Two pipe clamps stand on a duct crawler's flat roof, one for a 1.5 kg tool arm and one for an air line, and this is their lower half. It is fastened to two M5 threads in the roof, 43 mm either side of the centreline, and carries a pipe of 13.7 mm nominal diameter (13.2 to 14 mm in practice) lengthwise on the centreline, 14.4 mm above the roof. A cap 66 mm wide comes down on it with two M5 × 16 screws, 25 mm either side, of which about 8 mm reaches below the cap, and pipes are changed often while the base stays put; at the rear the flat of the roof ends 7 mm behind the clamp's middle, and 240 are needed a year for damp, dusty work.

Changing a pipe shouldn't loosen the base, so base and cap have separate screws. The bar is 100 mm wide, and its own M5 heads, sunk 6 mm, lie outside the 66 mm cap. The cap's screws enter tapped holes at 25 mm.

The bar is 14 mm high and the pipe's axis is at 14.4 mm, so the cradle stops 0.4 mm short of the pipe's middle. With a cap cut the same way, the halves close on the pipe before they meet. A full half-round would let a 13.2 mm pipe turn.

The cradle is bored 14.1 mm, centred 0.6 mm above the bar, which makes it 14.05 mm wide at its top. Bored 13.7 mm about the pipe's axis, it would be only 13.7 mm wide there: a 14 mm pipe would ride on the two long edges, with its axis 1.1 mm too high. The cap's designer is asked for the same bore, centred 0.6 mm beyond the cap's meeting face. Shut, the two then leave 12.9 mm, which still grips a 13.2 mm pipe. A 13.7 mm pipe lies at 14.4 mm, and a 14 mm pipe 0.15 mm higher.

Under the pipe 7.5 mm of metal remains. The bar is 14 mm long along the pipe, so at the rear it ends where the flat of the roof does.

It is milled from 6061-T6 and anodised black against the damp. Bevels of 0.3 mm on the front and rear faces take the sharp edge off the cradle.

The model, in OpenSCAD:

```openscad
// Clamp base.

$fn = 96;

CLAMP_BASE_W = 100;
CLAMP_T = 14;
CLAMP_H = 14;
CLAMP_BASE_SCREW_X = 43;
CLAMP_CAP_SCREW_X = 25;
CLAMP_HEAD_D = 11;
CLAMP_HEAD_DEPTH = 6;
// bevels round both faces, which draw the seam and the bore's rim, and on the counterbores
CLAMP_EDGE = 0.3;
CLAMP_HEAD_EDGE = 0.2;
CLAMP_NIP = 0.6;  // the bore's middle lies this far beyond the meeting face, so a clamp grips pipe of 13.2 to 14
CLAMP_BORE_D = 14.1;
CLEARANCE_5 = 5.5;
eps = 0.01;

// A block with its front and back faces bevelled all round.
module bevelled_block(width) {
    hull() {
        translate([-width / 2, -CLAMP_T / 2 + CLAMP_EDGE, 0])
            cube([width, CLAMP_T - 2 * CLAMP_EDGE, CLAMP_H]);
        translate([-width / 2 + CLAMP_EDGE, -CLAMP_T / 2, CLAMP_EDGE])
            cube([width - 2 * CLAMP_EDGE, CLAMP_T, CLAMP_H - 2 * CLAMP_EDGE]);
    }
}

// The pipe's bore along y, flared at both rims.
module pipe_bore() {
    rotate([90, 0, 0])
        cylinder(h = CLAMP_T + 2 * eps, d = CLAMP_BORE_D, center = true);
    for (side = [0, 1])
        mirror([0, side, 0])
            translate([0, -CLAMP_T / 2 + CLAMP_EDGE, 0])
                rotate([90, 0, 0])
                    cylinder(h = CLAMP_EDGE + eps,
                             r1 = CLAMP_BORE_D / 2,
                             r2 = CLAMP_BORE_D / 2 + CLAMP_EDGE + eps);
}

// A counterbored screw hole going down from z = 0, with a lead-in at its mouth.
module screw_bore() {
    translate([0, 0, -CLAMP_H - eps])
        cylinder(h = CLAMP_H + 2 * eps, d = CLEARANCE_5);
    translate([0, 0, -CLAMP_HEAD_DEPTH])
        cylinder(h = CLAMP_HEAD_DEPTH + eps, d = CLAMP_HEAD_D);
    translate([0, 0, -CLAMP_HEAD_EDGE])
        cylinder(h = CLAMP_HEAD_EDGE + eps,
                 r1 = CLAMP_HEAD_D / 2,
                 r2 = CLAMP_HEAD_D / 2 + CLAMP_HEAD_EDGE + eps);
}

module clamp_block(width, bore_z, screw_x) {
    difference() {
        bevelled_block(width);
        translate([0, 0, bore_z])
            pipe_bore();
        for (x = [-screw_x, screw_x])
            translate([x, 0, CLAMP_H])
                screw_bore();
    }
}

difference() {
    clamp_block(CLAMP_BASE_W, CLAMP_H + CLAMP_NIP, CLAMP_BASE_SCREW_X);
    for (x = [-CLAMP_CAP_SCREW_X, CLAMP_CAP_SCREW_X])
        translate([x, 0, -eps])
            cylinder(h = CLAMP_H + 2 * eps, d = 5);
}
```
